- Hinge pin for the two larger joints of a robotic finger, swinging 0 to 90° at low speed.
- It passes through a fork 14 mm wide outside, with 2.5 mm bores.
- Inside the fork it runs in two bronze bushes of 2.5 mm bore. In the more heavily loaded joint their inner ends are 4.2 mm apart, and a free pulley runs between them, its middle 1 mm from one bush.
- The pulley's cord pulls 75 N. With that joint at 90° the pulley presses on the pin with 107 N.
- A sideways knock of 50 N can hit the fingertip, 90 mm from the first joint.
- A sensor lead crosses just outside the fork, so the pin may stand out at most 2 mm on either side.
- Fingers are taken apart for repair. The pin can go in and out on one side only; at its far end there is room to slide a clip on or off from the back of the finger.
- 100 a year.

The cord bends the pin with 107 × 1 × 3.2 / 4.2 = 82 N mm, about 55 MPa on a 2.47 mm shank. The knock is harsher: 50 × 90 = 4,500 N mm tilts the pin in its bushes, and that has to be tested. In the first joint the fork's two cheeks hold the pin 12.1 mm apart, middle to middle, and the bushes 7.5 mm. So each cheek pushes with 4,500 / 12.1 = 372 N, 2.3 mm outside a bush: 856 N mm, about 580 MPa. Annealed 420 stainless yields at about 345 MPa and would bend. I choose 420 stainless hardened to about 50 HRC, which yields near 1,300 MPa, and ground to run in bronze.

The shank is turned 0.03 mm under the 2.5 mm bores, so it runs freely and pushes out by hand.

A 4.5 mm head, 0.7 mm high, stops it on the side it enters. At the other end a groove 1.9 mm in diameter takes a standard E-clip, so one clip releases the joint. The groove starts 14.05 mm from the head, just clear of the fork, and the clip never squeezes the fork. The end stands out 1.35 mm, inside the limit, and is chamfered 0.3 mm to find the bushes.

The part in build123d (millimetres):

```python
"""Joint pin."""

from collections import namedtuple
from build123d import *

RUN = 0.03  # a running shaft under its hole
LEAD_IN = 0.3
Hinge = namedtuple("Hinge", "root cheek top pin track pulley rim spring")
Spring = namedtuple("Spring", "name wire coil turns preload leg dip tail hub")
FINGER_SPRING = Spring("Finger", wire=0.6, coil=9.6, turns=5, preload=80, leg=8, dip=0, tail=4, hub=7.6)
PIP = Hinge(root=6, cheek=4.6, top=6, pin=2.5, track=-1.1, pulley=3.9, rim=5, spring=FINGER_SPRING)
FINGER_FLAT = 7
PIN_HEAD, PIN_HEAD_H, PIN_END = 1, 0.7, 1.3  # the head stands so far round the shank
CLIPS = {2.5: (1.9, 4.5, 0.5), 2: (1.5, 4, 0.4)}  # DIN 6799, by the pin: groove, outside, thickness


def outline(plane, corners):
    """A closed outline; a corner with a third number is rounded to that radius."""
    area = sum(a[0] * b[1] - a[1] * b[0] for a, b in zip(corners, [*corners[1:], corners[0]]))
    with BuildSketch(plane) as sketch:
        Polygon(*[c[:2] for c in corners[::1 if area > 0 else -1]], align=None)
        for x, y, radius in (c for c in corners if len(c) > 2 and c[2]):
            fillet(sketch.vertices().sort_by_distance((x, y, 0))[0], radius)
    return sketch.sketch


def turned(profile):
    """Revolves corners (radius, z) about z."""
    revolve(outline(Plane.XZ, profile), Axis.Z)


def pin_profile(hinge, flat):
    (groove, _, clip), r, rim, end = CLIPS[hinge.pin], (hinge.pin - RUN) / 2, hinge.pin / 2 + PIN_HEAD, 2 * flat + 0.05
    return [(0, -PIN_HEAD_H), (rim - 0.3, -PIN_HEAD_H), (rim, 0.3 - PIN_HEAD_H), (rim, 0), (r, 0),
            (r, end), (groove / 2, end), (groove / 2, end + clip + 0.1), (r, end + clip + 0.1),
            (r, end + PIN_END - LEAD_IN), (r - LEAD_IN, end + PIN_END), (0, end + PIN_END)]


hinge = PIP
flat = FINGER_FLAT

with BuildPart() as part:
    turned(pin_profile(hinge, flat))

result = part.part
```
